The travelling rail of a linear motor slides 200 mm through a 137 mm block, with an 8 mm buffer and 1.5 mm of overrun at each end. About its axis, four 17 mm rollers with 90 degree crowns, 4 mm wide at the tip, stand at y ±16.5, 102 mm apart; brake shoes with 2.4 mm noses press inward at z 0 with up to 1,000 N; and the way through the block is 21.2 mm wide with its floor at z -6.7. It carries 26 magnets, 16 x 11.5 x 5, under a 0.3 mm cover and 0.7 mm below motor teeth at z 10.7, and a 10 x 1.3 scale tape read from z -6.25. Each end takes a plate by M4 screws at (y, z) (4, 1.5) and (-4, -1.5) and 2.5 mm dowels at (5.5, -2.6) and (-5.5, 2.6). The motor lifts it with 360 N and a 1 kg tool hangs on its end; 400 a year.

Stroke, block, buffers and overrun add up to 356 mm. The rail must carry magnetic flux and hard tracks at once, so I use C45, 20 x 12 mm. It is milled from end to end, induction hardened and straightened, and then ground.

Each flank has a groove 8 mm wide and 2.5 mm deep with 45 degree sides. The roller's tip stays 0.5 mm off its floor. That floor is 3 mm wide, so the 2.4 mm brake nose bears there and never touches the tracks.

A bed 16.2 mm wide and 1.3 mm deep puts the magnets' tops at z 9.7, which leaves exactly the cover and the gap. The bed below sinks the tape flush. Tracks, floors and beds are ground from the same datum, since all of them set gaps. The 360 N bow the rail by only 0.013 mm between the rollers. The end threads are 10 mm deep.

The part in FreeCAD (millimetres):

```python
"""Rail."""

import math
import FreeCAD as App
import Part
from FreeCAD import Vector

LENGTH = 137
STROKE, OVERRUN = 200, 1.5  # at each end the rail can run on so far before a buffer is touched
LEAD_IN = 0.3  # chamfer of bores and seats
PITCH = {2: 0.4, 2.5: 0.45, 3: 0.5, 4: 0.7, 5: 0.8, 11: 0.75}  # ISO metric; M11 is fine
BUFFER_H = 8
RAIL_L = LENGTH + 2 * (BUFFER_H + OVERRUN) + STROKE
RAIL_W, RAIL_H, RAIL_EDGE = 20, 12, 0.5
GROOVE_W, GROOVE_DEPTH = 8, 2.5  # flanks at 45 degrees
GROOVE_Y = RAIL_W / 2 - GROOVE_DEPTH
GROOVE_FLOOR_W = GROOVE_W - 2 * GROOVE_DEPTH
RECESS_DEPTH = 1.3  # beds of the magnets above and the scale tape below, ground true to the tracks
RECESS_PLAY = 0.2
RAIL_SCREWS = [(4, 1.5), (-4, -1.5)]  # y, z
RAIL_THREAD = 10
RAIL_DOWELS = [(5.5, -2.6), (-5.5, 2.6)]  # pressed into each end, they place and clock its plate
RAIL_DOWEL_D = 2.5
RAIL_DOWEL_IN = 5
MAGNET_W = 16
TAPE_W = 10
DOWEL_FIT = 0.02  # holes are reamed so much under for a press fit, or over for a slip fit


def hole(*steps):
    """The room of a stepped hole, down from z = 0: (diameter, depth) for each step, with a lead-in and a drill point."""
    down = Vector(0, 0, -1)
    r = steps[0][0] / 2
    room = Part.makeCone(r + LEAD_IN, r, LEAD_IN, Vector(0, 0, 0), down)
    top = LEAD_IN
    for d, depth in steps:
        room = room.fuse(Part.makeCylinder(d / 2, depth - top, Vector(0, 0, -top), down))
        top = depth
    point = Part.makeCone(d / 2, 0, d / 2 / math.tan(math.radians(59)), Vector(0, 0, -top), down)
    return room.fuse(point).removeSplitter()


def drill_depth(d, thread):
    """The tap drill goes two pitches beyond the thread."""
    return round(thread + 2 * PITCH[d], 1)


def tapped(d, thread):
    """A blind tapped hole."""
    return hole((d, thread), (d - PITCH[d], drill_depth(d, thread)))


def sink(body, tool, normal, *places):
    """Cuts a hole at each place on a face whose outward normal is given."""
    turn = App.Rotation(Vector(0, 0, 1), normal)
    for place in places:
        body = body.cut(tool.transformed(App.Placement(place, turn).toMatrix()))
    return body


def mirrored(points):
    """A half outline and its image across the first coordinate."""
    return points + [(-a, b) for a, b in reversed(points)]


w, h, e = RAIL_W / 2, RAIL_H / 2, RAIL_EDGE
flank = [(w - e, -h), (w, e - h), (w, -GROOVE_W / 2), (GROOVE_Y, -GROOVE_FLOOR_W / 2)]
outline = [Vector(-RAIL_L / 2, y, z) for y, z in mirrored(flank + [(y, -z) for y, z in reversed(flank)])]
rail = Part.Face(Part.makePolygon(outline + outline[:1])).extrude(Vector(RAIL_L, 0, 0))
for width, z in ((MAGNET_W, h), (TAPE_W, -h)):
    bed_w = width + RECESS_PLAY
    rail = rail.cut(Part.makeBox(RAIL_L, bed_w, 2 * RECESS_DEPTH, Vector(-RAIL_L / 2, -bed_w / 2, z - RECESS_DEPTH)))

for end in (-1, 1):
    normal = Vector(end, 0, 0)
    rail = sink(rail, tapped(4, RAIL_THREAD), normal, *[Vector(end * RAIL_L / 2, y, z) for y, z in RAIL_SCREWS])
    rail = sink(rail, hole((RAIL_DOWEL_D - DOWEL_FIT, RAIL_DOWEL_IN + 0.5)), normal, *[Vector(end * RAIL_L / 2, y, z) for y, z in RAIL_DOWELS])

result = rail
Part.show(result)
```
